This hub joins a thin counter hand to its arbor in a dial gauge, must let the hand be set at any angle, and shows through the crystal; 30,000 are needed a year. Levels are from the gear plate's rear face: the hand is 0.2 mm thick with a 1.5 mm hole and lies at 3.0 to 3.2, the dial's face is at 2.5, and a pointer sweeps past at 4.5. The arbor is 0.785 mm up to a shoulder at 3.3, then 0.662 mm for 0.4 mm, and tapers to 0.637 mm at its end at 3.95; the hand's inertia is the only load.

Both joints are made without screws: the hub is riveted to the hand and pressed on the arbor, which allows any angle. Brass C260 is chosen because it spreads without cracking. The hub is turned, and nickel plated for looks.

The visible part is 2 mm across and 0.9 mm high, so it ends at 4.1, 0.4 mm below the pointer. Its front edges are chamfered.

A 1.5 mm shank passes through the hand and is spread to a 2.1 mm head, 0.2 mm thick, which stays 0.3 mm above the dial.

The bore is 0.65 mm, for 0.012 mm of interference on the arbor. Behind it a 1 mm counterbore reaches 0.1 mm past the hand. Riveting therefore cannot close the gripping bore, and the 0.785 mm shoulder enters to stop the hub at 3.3.

The part in FreeCAD (millimetres):

```python
"""Counter hub."""

import FreeCAD as App
import Part
from FreeCAD import Vector

PLAY = 0.03
EDGE = 0.15
HAND_T = 0.2
HAND_SEAT_D = 0.65
RIVET_HEAD, RIVET_CLEAR = 0.2, 0.1  # a hub's rivet is counterbored past the hand, so that setting it spares the seat
HAND_RIVET = dict(grip=HAND_T, shank=1.5, head=2.1, bore=HAND_SEAT_D, relief=1)
COUNTER_HUB = dict(d=2, height=0.9, **HAND_RIVET)


def rod(d, z0, z1):
    """A round step on the z axis."""
    return Part.makeCylinder(d / 2, z1 - z0, Vector(0, 0, z0))


def hub(d, height, grip, shank, head, bore, riveted, relief=0):
    """Its shank passes through a hand or wheel that lies on z = 0; riveting swells it and spreads its end."""
    inside = relief or bore
    metal = RIVET_HEAD * (head**2 - inside**2) + grip * (shank**2 - inside**2)
    end = -RIVET_HEAD if riveted else grip - metal / ((shank - PLAY)**2 - inside**2)
    body = rod(d, grip, grip + height).fuse(rod(shank if riveted else shank - PLAY, end, grip))
    if riveted:
        body = body.fuse(rod(head, end, 0))
    body = body.cut(rod(bore, end, grip + height))
    if relief:
        body = body.cut(rod(relief, end, grip + RIVET_CLEAR))
    return body.removeSplitter()


riveted = True

body = hub(**COUNTER_HUB, riveted=riveted)
top = COUNTER_HUB["grip"] + COUNTER_HUB["height"]
rims = [e for e in body.Edges if abs(e.CenterOfMass.z - top) < 1e-4]
result = body.makeChamfer(EDGE, rims)
Part.show(result)
```
